The column of a welding robot is a thin-walled linear module that can't stand alone. It needs a stiff upright behind its lower part.

Measured from the upright's foot (z = 0) and its middle (y = 0):

- The column's back bears against the front face. Its M6 screws come through at y = -8 and 36, z = 23.5, 128.5, 233.5 and 338.5. Two 6 mm dowels sit at y = 14, z = 48.5 and 313.5.
- The foot is welded to a sole plate, which ends flush with the front face because the column runs down past it.
- A 6 mm side plate lies on each flank, 90 mm apart. Provide M6 threads for it, 20 mm behind the front face, at z = 30, 135, 240 and 345. The plate at y = 45 takes screws only at z = 30 and 345. Both plates reach down to the sole and are welded to it, and a back plate and a cap on top are welded between them.
- Weight and hard stops bend the upright with up to 350 N m backward or forward and 620 N m sideways.
- The front face must end up square to the sole.
- 60 a year.

What counts here is a flat, square face with enough depth behind it for threads, so solid bar suits better than a folded section. The spine is sawn from 90 x 32 S235 bar, 363 mm long, which covers the top screws at z = 345 with 18 mm to spare.

It is welded to the sole first. Then the side plates are screwed on and welded to the sole, and the back plate and the cap are welded in. Only after all this welding is the front faced to 30 mm, square to the sole, and the dowel holes are reamed. Done the other way round, the welds would tilt the seat. The seat stays free of paint.

A square-edged foot couldn't be welded properly: in front the facing would mill the bead off, the side plates cover the flanks, and a 5 mm weld along the rear edge alone would see 350,000 / (90 x 5² / 6) = 933 MPa without the side plates' help. So the foot's front edge has an 8 mm bevel at 45 degrees, of which facing leaves the 6 mm in the model. It is welded full, and the bead's ends are ground flush for the side plates; with welds front and rear, some 30 mm apart, the stress is 350,000 / 30 / (90 x 5) = 26 MPa from the 350 N m, and 620,000 / (2 x 5 x 90² / 6) = 46 MPa from the 620 N m sideways.

Bending alone asks little: 350 N m on 90 x 30 is 350,000 / 13,500 = 26 MPa, and 620 N m sideways is 620,000 / 40,500 = 15 MPa, even without the side plates. The 30 mm leaves room for M6 threads 15 mm deep from the front. The side plates are screwed on, so no long weld runs beside the seat.

The model, in CadQuery:

```python
"""Bracket spine."""

import cadquery as cq

SIDES = (-1, 1)
PITCH = {3: 0.5, 4: 0.7, 5: 0.8, 6: 1, 8: 1.25, 10: 1.5, 12: 1.75, 16: 2}
TAP_DRILL = {3: 2.5, 4: 3.3, 5: 4.2, 6: 5, 8: 6.8, 10: 8.5, 12: 10.2, 16: 14}
DOWEL = 6
DOWEL_DEEP = 13
PEDESTAL_TOP = 995
SEAT_BAR_TOP = PEDESTAL_TOP + 1
BED_T = 19.5  # 20 plate, ground on both faces
BED_TOP = SEAT_BAR_TOP + BED_T
GUIDE_25_TOP = 40
OVERRUN, BRAKING = 2, 3  # from the end of the stroke to the limit sensor, and from there, at full speed, to rest before the buffer
RAIL_PAD_H = 55.5
CARRIAGE_T = 19.5
CARRIAGE_Z = BED_TOP + RAIL_PAD_H + GUIDE_25_TOP
CARRIAGE_TOP = CARRIAGE_Z + CARRIAGE_T
MODULE_W = 130
IDLE_L = 15
CAP_T = 5
BUFFER_SHORT = 15
BUFFER_LONG = 25
SLIDER_L = 124
SLIDER_ENDS = (CAP_T - SLIDER_L / 2, SLIDER_L / 2)  # short at the bearing cap, which the guide blocks pass
SLIDER_HOME = BUFFER_SHORT + BRAKING + OVERRUN - SLIDER_ENDS[0]
FLOOR_BOLT_Y = 22
FLOOR_DOWELS_X = (340, 605)
MODULE_Z_STROKE = 500
MODULE_Z_FLOOR_BOLTS = (315, 420, 525, 630)
SPAN_Z = SLIDER_HOME + MODULE_Z_STROKE + OVERRUN + BRAKING + BUFFER_LONG + SLIDER_ENDS[1]
COLUMN_Y = 1090
COLUMN_FRONT = COLUMN_Y - MODULE_W / 2
COLUMN_BEARING_Z = CARRIAGE_Z + IDLE_L + SPAN_Z
BRACKET_H = 363
GUSSET_T = 6
SPINE_T, SPINE_W, GUSSET_BOLT_X, GUSSET_BOLTS_Z = 30, 90, 20, (30, 135, 240, 345)
SPINE_BEVEL = 6  # for the front weld; 8 before the front is faced
BRACKET_Y = COLUMN_FRONT + GUSSET_T + SPINE_W / 2
SOLE_T = 11
BRACKET_Z = CARRIAGE_TOP + SOLE_T


def tap(body, face, points, size, depth):
    """Blind threads, drilled three pitches deeper."""
    return (
        body.copyWorkplane(cq.Workplane(face))
        .pushPoints(points)
        .cboreHole(TAP_DRILL[size], size, depth, depth + 3 * PITCH[size])
    )


def dowel_holes(body, face, points):
    """Blind, reamed."""
    return body.copyWorkplane(cq.Workplane(face)).pushPoints(points).hole(DOWEL, DOWEL_DEEP)


def floor_bolts():
    return [(x, side * FLOOR_BOLT_Y) for x in MODULE_Z_FLOOR_BOLTS for side in SIDES]


def spine_dowels():
    return [(COLUMN_BEARING_Z - BRACKET_Z - x, COLUMN_Y - BRACKET_Y) for x in FLOOR_DOWELS_X]


spine = (
    cq.Workplane("XY")
    .box(SPINE_T, SPINE_W, BRACKET_H, centered=(False, True, False))
    .edges("<X and <Z")
    .chamfer(SPINE_BEVEL)  # the foot's front edge
)

# the column's face, with z along the local x axis
column_face = cq.Plane(origin=(0, 0, 0), xDir=(0, 0, 1), normal=(-1, 0, 0))
spine = tap(
    spine,
    column_face,
    [(COLUMN_BEARING_Z - BRACKET_Z - x, COLUMN_Y - BRACKET_Y + y) for x, y in floor_bolts()],
    6,
    15,
)
spine = dowel_holes(spine, column_face, spine_dowels())

for side in SIDES:
    gusset_face = cq.Plane(origin=(0, side * SPINE_W / 2, 0), xDir=(-side, 0, 0), normal=(0, side, 0))
    spine = tap(spine, gusset_face, [(-side * GUSSET_BOLT_X, z) for z in GUSSET_BOLTS_Z], 6, 9)

result = spine
```
